We need the cover for the upper rear of a prosthetic forearm, 300 a year, each to its wearer's girth. It is a dark skin on a silver core and frames the switch panel.

Datum: the forearm's axis, x = 0 at the wrist and negative toward the elbow, z toward the panel.
- Outer skin radius: 28 at x = −73, 31 at −108, 34.3 at −143, 37.5 at −180, 42 at −210, 46 at −240.
- The core's seat lies 2.45 mm under that skin. At x = −224 the core steps up to full size.
- The forward cover's edge, seen from the side, runs through (x, z) = (−70, 28), (−120, 10) and (−144, −2). Leave a bare band of roughly 15 to 35 mm behind it, measured along x.
- Switch panel: 52 × 19 mm, corners R4, centred at x = −133, z = 32.6, sloping 5° with the skin.

It is bonded on from above. It carries no working load, only knocks, sweat and splashes.

Every wearer's forearm differs, so no mould would serve twice. I print the cover in PA12 powder and paint it.

It is a plain shell 2.4 mm thick, which fills the 2.45 mm step in the core and leaves 0.05 mm for adhesive. Its outside follows the given radii, so it runs flush into the core behind.

The front edge starts near x = −97 at the crest and sweeps down and back, roughly alongside the forward cover's edge, to keep the bare band. It levels out at about the axis's height between x = −163 and −185. The shell thus wraps only half the forearm and drops straight on without being spread.

The rear edge stops at x = −223.7, 0.3 mm short of the core's step. The panel's opening is 52.4 × 19.4 mm, 0.2 mm clear all round, and is cut square to the sloping panel so that the panel can go in after the cover is bonded.

The model, in build123d:

```python
"""Panel cover."""

from build123d import *

ARM_LINE = [(-23.5, 25), (-48, 26.4), (-73, 28), (-108, 31), (-143, 34.3), (-180, 37.5), (-210, 42), (-240, 46)]
ARM_COVER_T = 2.4
REAR_COVER_EDGE = [(-93, 34), (-97, 30), (-113, 22.6), (-139, 9), (-163, -0.5), (-185, -1), (-225, 8)]
PANEL_X = -133
PANEL_L = 52
PANEL_W = 19
PANEL_Z = 32.6
PANEL_SLOPE = 5
RIM_BAND = 16.0
PX = (1, 0, 0)
PY = (0, 1, 0)
PZ = (0, 0, 1)
PANEL = Pos(PANEL_X, 0, PANEL_Z) * Rot(0, PANEL_SLOPE, 0)


def outline(*runs):
    """A face from corners (x, y), corners with a radius (x, y, r) and lists of points that a smooth curve passes."""
    edges, ends = [], []
    for run in runs:
        if isinstance(run, list):
            edges.append(Edge.make_spline([Vector(p) for p in run]))
        ends.append((run[0], run[-1]) if isinstance(run, list) else (run[:2], run[:2]))
    edges += [Edge.make_line(a[1], b[0]) for a, b in zip(ends, ends[1:] + ends[:1]) if a[1] != b[0]]
    face = Face(Wire(edges))
    for x, y, r in (run for run in runs if isinstance(run, tuple) and len(run) == 3):
        face = face.fillet_2d(r, [face.vertices().sort_by_distance((x, y, 0))[0]])
    return face


def prism(face, axis, start, end):
    """A face drawn in (y, z), (x, z) or (x, y), run from start to end along X, Y or Z."""
    plane, way = {"X": (Plane.YZ, PX), "Y": (Plane.XZ, PY), "Z": (Plane.XY, PZ)}[axis]
    return Solid.extrude(Pos(Vector(way) * start) * (plane * face), Vector(way) * (end - start))


def block(x0, x1, y0, y1, z0, z1):
    return Solid.make_box(x1 - x0, y1 - y0, z1 - z0, Plane((x0, y0, z0)))


def turned(*profile):
    """A profile of (x, radius) revolved about X."""
    return Solid.revolve(outline(*profile), 360, Axis.X)


def remove(*tools):
    for tool in tools:
        add(tool, mode=Mode.SUBTRACT)


def forearm(outer, inner=None):
    """The forearm between two depths under its outside."""
    skin = [(x, r - outer) for x, r in ARM_LINE]
    return turned(skin, *([(ARM_LINE[-1][0], 0), (ARM_LINE[0][0], 0)] if inner is None else [[(x, r - inner) for x, r in ARM_LINE[::-1]]]))


def panel_outline(more=0.0):
    x, y = PANEL_L / 2 + more, PANEL_W / 2 + more
    return outline((-x, -y, 4), (x, -y, 4), (x, y, 4), (-x, y, 4))


with BuildPart() as cover:
    add(forearm(0, ARM_COVER_T))
    add(prism(outline(REAR_COVER_EDGE, (-225, 45), (-93, 45)), "Y", -45, 45), mode=Mode.INTERSECT)
    remove(PANEL * prism(panel_outline(0.2), "Z", -10, 5), block(-250, ARM_LINE[-1][0] + RIM_BAND + 0.3, -50, 50, -50, 50))

result = cover.part
```
